A servo inside an underwater vehicle steers a pair of fins through a link. This arm joins the two.
- Servo output: a hexagon 4.92 mm across flats and 6.5 mm long, on a round neck 6 mm across that stands 0.5 mm out of the servo's face. There must be no felt play, and the arm has to come off for service.
- Link pivot: a shoulder screw with a 4 mm long M3 thread, 15 mm from the output's axis and parallel to it.
- Torque: 2 N·m in use, 3 N·m at peak, in both directions.
- Swing: ±25° in use and ±28° where the fins meet their stops, within an opening that reaches 11.3 mm to each side of the output's axis.
- Height: 7 mm between the link's side and the servo's face.
- Dry air. 80 a year.

The peak of 3 N·m bends the arm most across the hexagon's hole, where it is 14 mm wide and 6.5 mm thick. The stress there is about 15 MPa, so aluminium 6061-T6 is ample and mills quickly from plate.

The thickness equals the length of the hexagon, so the whole output carries torque and 0.5 mm stays free under the servo. The hub has a radius of 7 mm and tapers to 4 mm round the pivot. At 25° the tip reaches 10.3 mm sideways, 1 mm short of the opening's edge. At the stops, 28°, it reaches 11 mm and still clears the edge by 0.3 mm.

The hexagon is broached 5 mm across flats after a 5 mm drill, since a smaller hole would make the broach cut along its whole edge. The model's 4.9 mm hole vanishes in the hexagon. An M3 set screw from the side away from the arm pushes the output against the far flat and takes up the play. It also lets the arm come off. The pivot's thread goes right through.

The model, in build123d:

```python
"""Servo crank."""

import math
from typing import NamedTuple
from build123d import *

PITCH = {3: 0.5, 4: 0.7, 5: 0.8, 6: 1, 8: 1.25, 10: 1, 12: 1.5}  # M10 and M12 are fine threads
DRILL_POINT = 140
FORE = (1, 0, 0)
PORT = (0, 1, 0)
UP = (0, 0, 1)
DOWN = (0, 0, -1)


class Bore(NamedTuple):
    """A hole from its mouth into the piece."""

    at: tuple
    along: tuple
    d: float
    depth: float
    kind: str = "drill"  # or tap, ream, bore, mill
    blind: bool = False
    seat: tuple = ()  # counterbore or spot face over the mouth: diameter, height
    sink: float = 0  # diameter of a 90 degree countersink


def tan(degrees):
    return math.tan(math.radians(degrees))


ARM = 15
CRANK_T, CRANK_HUB_R, CRANK_TIP_R = 6.5, 7, 4
OUTPUT_FLAT = 2.5
CRANK_HOLES = [Bore((0, 0, CRANK_T), DOWN, 2 * OUTPUT_FLAT - 0.1, CRANK_T, sink=6.2), Bore((0, ARM, CRANK_T), DOWN, 3, CRANK_T, "tap"),
               Bore((0, -CRANK_HUB_R, CRANK_T / 2), PORT, 3, CRANK_HUB_R - OUTPUT_FLAT, "tap")]


def outline(points, plane=Plane.XY):
    """A closed sketch through corners and arcs."""
    with BuildSketch(plane) as sketch:
        with BuildLine():
            for a, b in zip(points, [*points[1:], points[0]]):
                if len(b) > 2:
                    RadiusArc(a[:2], b[:2], b[2])
                else:
                    Line(a[:2], b)
        make_face()
    return sketch.sketch


def pilot(hole):
    """Diameter and depth of the drill that goes before tap or reamer."""
    if hole.kind == "tap":
        return hole.d - PITCH[hole.d], hole.depth + 1.6 * PITCH[hole.d]
    if hole.kind == "ream":
        return round(hole.d - 0.2, 1), hole.depth + 0.6
    return hole.d, hole.depth


def mouth(hole):
    """The place of a screw or fitting that bears on the hole's mouth."""
    return Plane(hole.at, x_dir=PORT if hole.along[0] else FORE, z_dir=-Vector(hole.along)).location


def drill(holes):
    """Cuts the holes into the piece that is being built."""
    cutters = []
    for hole in holes:
        r = hole.d / 2
        side = [(0, 0)]
        if hole.seat:
            side = [(0, hole.seat[1]), (hole.seat[0] / 2, hole.seat[1]), (hole.seat[0] / 2, 0)]
        side += [(hole.sink / 2, 0), (r, r - hole.sink / 2)] if hole.sink else [(r, 0)]
        side.append((r, -hole.depth))
        if hole.blind and hole.kind in ("drill", "tap", "ream"):
            d, depth = pilot(hole)
            if d < hole.d:
                side += [(d / 2, -hole.depth), (d / 2, -depth)]
            side.append((0, -depth - d / 2 / tan(DRILL_POINT / 2)))
        else:
            side.append((0, -hole.depth))
        cutters.append(mouth(hole) * revolve(outline(side, Plane.XZ), Axis.Z, mode=Mode.PRIVATE))
    add(cutters, mode=Mode.SUBTRACT)


def hex_socket(top, flats, depth):
    with BuildSketch(Plane.XY.offset(top)) as sketch:
        RegularPolygon(flats / 2, 6, major_radius=False)
    extrude(sketch.sketch, amount=-depth, mode=Mode.SUBTRACT)


lean = math.asin((CRANK_HUB_R - CRANK_TIP_R) / ARM)
hub = (CRANK_HUB_R * math.cos(lean), CRANK_HUB_R * math.sin(lean))
tip = (CRANK_TIP_R * math.cos(lean), ARM + CRANK_TIP_R * math.sin(lean))
with BuildPart() as crank:
    extrude(outline([tip, (-tip[0], tip[1], -CRANK_TIP_R), (-hub[0], hub[1]), (0, -CRANK_HUB_R, -CRANK_HUB_R), (*hub, -CRANK_HUB_R)]),
            amount=CRANK_T, dir=UP)
    drill(CRANK_HOLES)
    hex_socket(CRANK_T, 2 * OUTPUT_FLAT, CRANK_T)

result = crank.part
```
